Behind the rear panel of a pump controller, four wire bundles run to soldered contacts. They must be tied to something firm, so that no pull reaches the solder and the wires stay away from the mains.

- Support: two posts, 65 mm apart, with level tops and M3 threads. Take the point midway between them as datum.
- One bundle carries motor current and one carries sensor signals. Keep these two at least 25 mm apart along the part.
- The bundles are held by ordinary cable ties, up to 4 mm wide and 1.5 mm thick.
- A stiff bundle may push up or down with 10 N, at worst midway.
- Dry indoor air, up to 60 °C inside the box.
- One per controller, 1,000 controllers a year.

Ties need slots and the posts need two holes, so this is a flat bar, 74 × 9 mm, laser cut from DC01 steel, tumbled so that no burr cuts a tie, and zinc plated.

Eight slots of 5 × 2 mm at 8 mm pitch leave seven bridges to tie round. Neighbouring bridges share a slot, and two ties of 1.5 mm do not fit into its 2 mm, so ties that thick go on every other bridge: the first, third, fifth and seventh, enough for the four bundles. Sensor wires on the third and motor wires on the seventh are 4 × 8 = 32 mm apart.

The slots set the thickness, since only 4 mm of width is left beside each. With 10 N midway, the moment at the middle of the nearest slot is 5 × 28.5 = 143 N·mm. At 1.5 mm thick that gives 143 / (4 × 1.5² / 6) = 95 MPa. A 1 mm bar would see 214 MPa, above the 140 MPa that this steel is sure to bear. The webs beside the slots are at least 1.8 mm, more than the sheet's thickness.

The part in build123d (millimetres):

```python
"""Lacing bar. Wires to the rear panel's solder tails are tied to it, away from the mains"""

from build123d import *

M3_CLEAR = 3.4
PLATE_R = 0.5
BRACKET_T = 1.5
BAR_PITCH = 65
BAR_W = 9
TIE_PITCH = 8
TIE_SLOTS = 8
CUT = Mode.SUBTRACT


def grid(dx, dy, nx=2, ny=2, at=(0, 0)):
    return [(at[0] + dx * (i - (nx - 1) / 2), at[1] + dy * (j - (ny - 1) / 2)) for i in range(nx) for j in range(ny)]


def row(pitch, count=2, at=(0, 0)):
    return grid(pitch, 0, count, 1, at)


def plate(size, t, holes=(), d=M3_CLEAR, corner=PLATE_R):
    with BuildPart() as flat:
        with BuildSketch():
            RectangleRounded(*size, corner)
            for at in holes:
                with Locations(at):
                    Circle(d / 2, mode=CUT)
        extrude(amount=t)
    return flat.part


with BuildPart() as bar:
    add(plate((BAR_PITCH + BAR_W, BAR_W), BRACKET_T, row(BAR_PITCH), corner=2))
    with BuildSketch(), Locations(*row(TIE_PITCH, TIE_SLOTS)):
        SlotOverall(5, 2, rotation=90)
    extrude(amount=BRACKET_T, mode=CUT)

result = bar.part
```
